In a robot's wrist a short shaft brings the drive in along the bending axis. This part holds that shaft and is also the pivot on which the wrist turns in its fork. Distances run along the axis from the wrist's centre.

- Wrist body: face at 48 mm, 56 mm bore, four M4 threads on a 66 mm circle.
- Fork bearing: 75 mm bore, from 58 to 68 mm; up to 3 kN across the axis. Its inner ring is 81 mm across at the face.
- Shaft: 12 mm, in two 6001 bearings (12 × 28 × 8 mm). A bevel gear's back rests on one at 34 mm; a 16 mm collar starts at 71 mm, behind the other.
- Lip seal on the collar: 16 × 30 × 7 mm.
- A pulley starts at 84 mm; its belt pulls 300 N at 90 mm.
- Grease inside, dry belt outside. Liquid gasket seals the joint on the wrist's face.
- 600 a year.

Every working surface is round about one axis, so the part is turned from 6061-T6 and then drilled.

Outside, a spigot 14 mm long centres it in the 56 mm bore. A 75 mm journal rests on the wrist's face and carries the fork bearing. A 79 mm shoulder at 68 mm stops that bearing and touches only its inner ring.

Inside, the shaft's bearings sit at 34 to 42 and 63 to 71 mm, with a shoulder 1.5 mm high between them. They are 29 mm apart at their middles, so the belt loads the outer one with 300 × (90 − 38) / 29 = 540 N, light for its size.

The seal's 30 mm seat lies outermost, in a 40 mm boss. It is wider than the 28 mm bearing, which can thus pass through it. The boss ends at 79 mm, 5 mm before the pulley. Four 4.5 mm holes run through the journal, so the screws clamp it straight to the wrist.

CAD program (CadQuery, mm):

```python
"""Cross cartridge."""

import cadquery as cq

LEAD_IN = 0.6
PLAY, WIDE_PLAY = 0.03, 0.1  # comes off a spigot that is pushed in by hand: ground or small ones, and turned ones over 60
PRESS = 0.02  # comes off the seats of bearings and pins
CLEAR = {4: 4.5}
FORK_Y = 68
WRIST_Y = 48
MITRE_BACK = 34
CROSS_PILOT, CROSS_JOURNAL, CROSS_END = 56, 75, 71
SHAFT_COLLAR = 16
SHAFT_SEAL = (SHAFT_COLLAR, 30, 7)
SEAL_BOSS = (40, 8)
BEARINGS = {"6001": (12, 28, 8)}


def chamfered(profile):
    """The corners (r, z) of a turned profile; a third number is that corner's chamfer."""
    points = []
    for before, corner, after in zip(profile[-1:] + profile[:-1], profile, profile[1:] + profile[:1]):
        here = cq.Vector(*corner[:2])
        if len(corner) == 3:
            points += [here + (cq.Vector(*p[:2]) - here).normalized() * corner[2] for p in (before, after)]
        else:
            points.append(here)
    return [(p.x, p.y) for p in points]


def spigot_r(d):
    return (d - (WIDE_PLAY if d > 60 else PLAY)) / 2


def cartridge_bore(end):
    """A boss with the lip seal's seat, then two 6001 seats with a shoulder between them; z = 0 at the wrist's centre."""
    _, outside, width = BEARINGS["6001"]
    r, boss, seal, top = (outside - PRESS) / 2, SEAL_BOSS[0] / 2, SHAFT_SEAL[1] / 2, end + SEAL_BOSS[1]
    return [
        (boss, end), (boss, top, 0.5), (seal, top, LEAD_IN), (seal, top - SHAFT_SEAL[2]), (r, top - SHAFT_SEAL[2], 0.4),
        (r, end - width), (r - 1.5, end - width), (r - 1.5, MITRE_BACK + width), (r, MITRE_BACK + width), (r, MITRE_BACK, 0.4),
    ]


CROSS_CARTRIDGE_PROFILE = [
    (spigot_r(CROSS_PILOT), MITRE_BACK, LEAD_IN), (spigot_r(CROSS_PILOT), WRIST_Y), (CROSS_JOURNAL / 2, WRIST_Y, LEAD_IN), (CROSS_JOURNAL / 2, FORK_Y),
    (CROSS_JOURNAL / 2 + 2, FORK_Y), (CROSS_JOURNAL / 2 + 2, CROSS_END, 0.5), *cartridge_bore(CROSS_END),
]

result = (
    cq.Workplane("XZ")
    .polyline(chamfered(CROSS_CARTRIDGE_PROFILE))
    .close()
    .revolve(360, (0, 0, 0), (0, 1, 0))
    # screws
    .copyWorkplane(cq.Workplane("XY", origin=(0, 0, CROSS_END)))
    .polarArray(66 / 2, 45, 360, 4)
    .hole(CLEAR[4], CROSS_END - WRIST_Y + 0.5)
)
```
